- Joins an arm's 25 mm tube to a tool shank on a robot gripper. Both are set by hand and then locked.
- Datum: the tube's axis, at the middle of the grip on it.
- Tool side: a slit aluminium ball, 33.96 mm across and 20 mm high, centred 79 mm to the side and 66 mm lower. It holds a 25 mm shank, must let it lean 19° any way, and must not fall out when slack.
- Each joint locks by itself with an M6 × 30 screw, washer and nut, at 2 N m.
- Two 4 mm hoses come from above the ball's side, and a 2.5 mm lead from below. All three pass through the middle and turn up into the tube's open lower end.
- The lead's plug and socket, 6.5 mm across and 38 mm long together, stand upright in the middle, centred 42 mm to the side and 43 mm lower.
- Loads at 3 g: 4 N m about the tube, 5 N m tipping.
- Press oil about. 2,400 a year.

Two collars, a cable window and a ball seat in one piece would take many milling set-ups. At 2,400 a year I mould it in PA6-GF30, parted down its middle, with slides from above and below. The 2 mm pilot hole through the far end of the ball's collar lies across both draws, so it is drilled afterwards.

Both collars have walls of about 4 mm. The upper is 26 mm high and the lower 22 mm. Each is slit 9 mm wide toward the link's middle, and its lips run on to the screw's bosses, so it closes like a band. At 2 N m the screw pulls 1,670 N, and an ideal band with a friction of 0.2 holds 0.2 × 2π × 1,670 × 0.0125 = 26 N m. That leaves ample reserve over 4 N m.

The ball's seat has lips 4 mm past its middle, about 0.5 mm narrower than the ball in radius. The lower lip runs nearly all round, the upper only over a 30° sector on each side, so the ball snaps in from above and stays.

The waist between the collars is open, and the lines pass through it.

The part in FreeCAD (millimetres):

```python
"""Link. The tube's collar hangs from the origin, which lies 13 mm above the brief's datum; the ball's collar lies toward +x. Heads on +y, nuts on -y."""

import math
import FreeCAD as App
import Part
from FreeCAD import Vector

O, X, Y, Z = Vector(0, 0, 0), Vector(1, 0, 0), Vector(0, 1, 0), Vector(0, 0, 1)
SIDES = (1, -1)
DRAFT = 1  # degrees, on the moulded pieces
CORE_DRAFT = 0.6
M6_CLEAR = 6.6
M6_POCKET = 10.3
WASHER_SINK = 12.6
TUBE_D = 25
GRIP_D = TUBE_D + 0.04  # every bore that is drawn shut on a tube
LINK_X, LINK_DROP = 79, 68
UPPER_R, UPPER_H, LOWER_R, LOWER_H = 16.5, 26, 21, 22
WAIST_X, WAIST_Y = 35, 11
LINK_BACK, LINK_BELLY = (24, 65), (9, 44)  # where the two slopes begin and end
RIB_X, RIB_TOP, WINDOW_Y, WINDOW_R = (33.5, 37), -37, 7, 4.5
PINCH = [(20.5, -13.5), (54, -79)]
PINCH_HEAD, PINCH_NUT, PINCH_GAP, PINCH_BOSS = 10, 8.5, 3.5, 16
LIP_Y, LIP_X, LIP_ROOTS, LIP_R = 4.5, (15.5, 59), [(9.5, 11), (65.5, 14.2)], 1.2  # each collar's seat runs on to its screw's boss: half the slit, the lips' backs, and where they meet the wall
EJECTOR_PADS, EJECTOR_R = [(35, 9), (52, 12.5)], 3.2
BALL_Z = -LINK_DROP - LOWER_H / 2
BALL_D = 34
SEAT_LIP = 4
SEAT_SECTOR, SEAT_CORE = 30, 12  # a sector on each side, where the collar spreads, holds the ball from above, and the rest from below
DOWEL_PILOT = 2  # holes for pinning a ball once it is set


def bend(before, corner, after, radius):
    """Start, middle and end of the arc that rounds a corner."""
    p = Vector(corner[0], corner[1], 0)
    u = (Vector(before[0], before[1], 0) - p).normalize()
    v = (Vector(after[0], after[1], 0) - p).normalize()
    half = u.getAngle(v) / 2
    reach = radius / math.tan(half)
    middle = p + (u + v).normalize() * (radius / math.sin(half) - radius)
    return p + u * reach, middle, p + v * reach


def rounded(corners):
    """A closed wire through corners (x, y) or (x, y, radius)."""
    area = sum(a[0] * b[1] - a[1] * b[0] for a, b in zip(corners, corners[1:] + corners[:1]))
    if area < 0:
        corners = corners[::-1]
    bends = []
    for i, c in enumerate(corners):
        if len(c) > 2:
            bends.append(bend(corners[i - 1], c, corners[(i + 1) % len(corners)], c[2]))
        else:
            bends.append((Vector(c[0], c[1], 0),))
    edges = []
    for a, b in zip(bends, bends[1:] + bends[:1]):
        edges.append(Part.LineSegment(a[-1], b[0]).toShape())
        if len(b) > 1:
            edges.append(Part.Arc(*b).toShape())
    return Part.Wire(edges)


def both_ways(half):
    """Corners above the x axis, followed by their mirror images."""
    return half + [(c[0], -c[1], *c[2:]) for c in reversed(half) if c[1]]


def rectangle(x, length, width):
    """A rectangle centred on (x, 0)."""
    return rounded(both_ways([(x - length / 2, width / 2), (x + length / 2, width / 2)]))


def turned(profile):
    """A solid of revolution about z through (radius, z) corners."""
    points = [Vector(r, 0, z) for r, z in profile]
    return Part.Face(Part.makePolygon(points + points[:1])).revolve(O, Z, 360)


def slope(degrees):
    return math.tan(math.radians(degrees))


def tapered(profile, height, taper):
    """A drafted prism on a wire in the XY plane; it narrows away from the wire, or widens if taper is negative."""
    end = profile.makeOffset2D(-abs(height) * slope(taper), 2).Wires[0]
    return Part.makeLoft([profile, end.translated(Vector(0, 0, height))], True, True)


def link_channels():
    """In plan: the window behind the upper collar, the bridge over the rib, and the slit of the lower collar."""
    window = rounded(both_ways([(6, LIP_Y), (LIP_X[0], LIP_Y, LIP_R), (*LIP_ROOTS[0], LIP_R), (RIB_X[0], WINDOW_Y - 0.3, WINDOW_R)]))
    bridge = rounded(both_ways([(RIB_X[0] - 6, WINDOW_Y), (RIB_X[1] + 5, WINDOW_Y)]))
    slit = rounded(both_ways([(RIB_X[1], WINDOW_Y + 0.2, WINDOW_R), (*LIP_ROOTS[1], LIP_R), (LIP_X[1], LIP_Y, LIP_R), (LINK_X - 8, LIP_Y)]))
    return window, bridge, slit


def ball_seat(way):
    """Core of the ball's seat, drawn toward the top (way 1) or the bottom (-1). Its two fingers reach past the ball's middle and form the lips on the far side."""
    reach, r = 120, BALL_D / 2
    arc, middle = (180 - SEAT_SECTOR, 0) if way > 0 else (SEAT_SECTOR, 90)
    lip = math.sqrt(r * r - SEAT_LIP**2)
    mouth = turned([(0, 0), (SEAT_CORE, 0), (SEAT_CORE, way * SEAT_LIP), (lip, way * SEAT_LIP), (r + 0.1, way * LOWER_H / 2), (r + reach * slope(DRAFT), way * reach), (0, way * reach)])
    a = math.asin(SEAT_LIP / r) / 2
    start, end = Vector(r, 0, 0), Vector(lip, 0, -way * SEAT_LIP)
    ball = Part.Arc(start, Vector(r * math.cos(a), 0, -way * r * math.sin(a)), end).toShape()
    back = Part.makePolygon([end, Vector(SEAT_CORE, 0, -way * SEAT_LIP), Vector(SEAT_CORE, 0, way * LOWER_H / 2), Vector(r + 0.1, 0, way * LOWER_H / 2), start])
    profile = Part.Face(Part.Wire([ball] + back.Edges))
    finger = profile.rotated(O, Z, middle - arc / 2).revolve(O, Z, arc)
    return mouth.multiFuse([finger, finger.rotated(O, Z, 180)])


def link_cores(way):
    """The room that opens toward the top (way 1) or the bottom (-1) of a link."""
    (window, bridge, slit), seat, reach = link_channels(), ball_seat(way), 120
    pieces = []
    for plan, (x, z) in zip((window, slit), PINCH):
        height = way * (reach / 2 - z * (way > 0) + (way < 0) * (reach / 2 + z))
        channel = tapered(plan, height, -CORE_DRAFT).translated(Vector(0, 0, z))
        boss = Part.makeCylinder(PINCH_BOSS / 2, 4 * WAIST_Y, Vector(x, -2 * WAIST_Y, z), Y)
        gap = tapered(rectangle(x, PINCH_BOSS + 1, 2 * PINCH_GAP), way * (PINCH_BOSS / 2 + 1), -DRAFT)
        pieces += [channel.cut(boss), gap.translated(Vector(0, 0, z))]
    if way > 0:
        pieces.append(tapered(bridge, reach / 2 - RIB_TOP, -CORE_DRAFT).translated(Vector(0, 0, RIB_TOP)))
    room = pieces[0].multiFuse(pieces[1:])
    if way > 0:
        for x, y in EJECTOR_PADS:
            for s in SIDES:
                room = room.cut(Part.makeCone(EJECTOR_R + 0.4, EJECTOR_R + 0.4 - 1.2 * reach * slope(CORE_DRAFT), 1.2 * reach, Vector(x, s * y, BALL_Z + PINCH_BOSS / 4)))
    (x, y), end = (LIP_ROOTS[1], -LINK_DROP) if way > 0 else (LIP_ROOTS[0], -UPPER_H)
    # the lips end with their collar
    lips = tapered(rectangle(x, 2 * WINDOW_Y, 2 * (y - 2)), way * reach / 2, -CORE_DRAFT).translated(Vector(0, 0, end))
    mouth = (-PINCH[0][1] if way > 0 else UPPER_H + PINCH[0][1])
    bore = turned([(0, 0), (GRIP_D / 2, 0), (GRIP_D / 2, way * (mouth - 0.8)), (GRIP_D / 2 + 0.5, way * mouth), (GRIP_D / 2 + 1.2, way * reach / 2), (0, way * reach / 2)])
    return room.multiFuse([lips, bore.translated(Vector(0, 0, PINCH[0][1])), seat.translated(Vector(LINK_X, 0, BALL_Z))])


drilled = True

low = -LINK_DROP - LOWER_H
side = rounded([(-UPPER_R - 2, 0), (LINK_BACK[0], 0, 9), (LINK_BACK[1], -LINK_DROP, 3), (LINK_X + LOWER_R + 2, -LINK_DROP), (LINK_X + LOWER_R + 2, low), (LINK_BELLY[1], low, 7),
                (LINK_BELLY[0], -UPPER_H, 3), (-UPPER_R - 2, -UPPER_H)])
cores = [link_cores(way) for way in SIDES]


def tangent(x, r, way):
    far = math.hypot(WAIST_X - x, WAIST_Y)
    a = math.atan2(WAIST_Y, WAIST_X - x) + way * math.acos(r / far)
    return x + r * math.cos(a), r * math.sin(a)


(x1, y1), (x2, y2) = tangent(0, UPPER_R, 1), tangent(LINK_X, LOWER_R, -1)
outline = []
for s, start, end, tip in ((1, (x1, y1), (x2, y2), LINK_X + LOWER_R), (-1, (x2, -y2), (x1, -y1), -UPPER_R)):
    a, middle, b = bend(start, (WAIST_X, s * WAIST_Y), end, 12)
    outline += [
        Part.LineSegment(Vector(*start, 0), a),
        Part.Arc(a, middle, b),
        Part.LineSegment(b, Vector(*end, 0)),
        Part.Arc(Vector(*end, 0), Vector(tip, 0, 0), Vector(end[0], -end[1], 0)),
    ]
plan = Part.Face(Part.Wire([g.toShape() for g in outline]))
link = plan.translated(Vector(0, 0, 1)).extrude(Vector(0, 0, low - 2))

halves = [tapered(side, s * (LOWER_R + 1), CORE_DRAFT) for s in SIDES]
link = link.common(halves[0].fuse(halves[1]).rotated(O, X, 90))
for core in cores:
    link = link.cut(core)

nut_r = M6_POCKET / 2 / math.cos(math.radians(30))
hexagon = rounded([(nut_r * math.cos(math.radians(a)), nut_r * math.sin(math.radians(a))) for a in range(30, 390, 60)])
pocket = tapered(hexagon, LOWER_R, -DRAFT).rotated(O, X, 90)
for x, z in PINCH:
    link = link.cut(Part.makeCylinder(M6_CLEAR / 2, 2 * PINCH_HEAD, Vector(x, -PINCH_HEAD, z), Y))
    link = link.cut(Part.makeCone(WASHER_SINK / 2 - 0.1, WASHER_SINK / 2 + 0.2, LOWER_R, Vector(x, PINCH_HEAD, z), Y))
    link = link.cut(pocket.translated(Vector(x, -PINCH_NUT, z)))
for out in [Y] + [X] * drilled:
    link = link.cut(Part.makeCylinder(DOWEL_PILOT / 2, LOWER_R + 1, Vector(LINK_X, 0, BALL_Z), out))

result = link.removeSplitter()
Part.show(result)
```
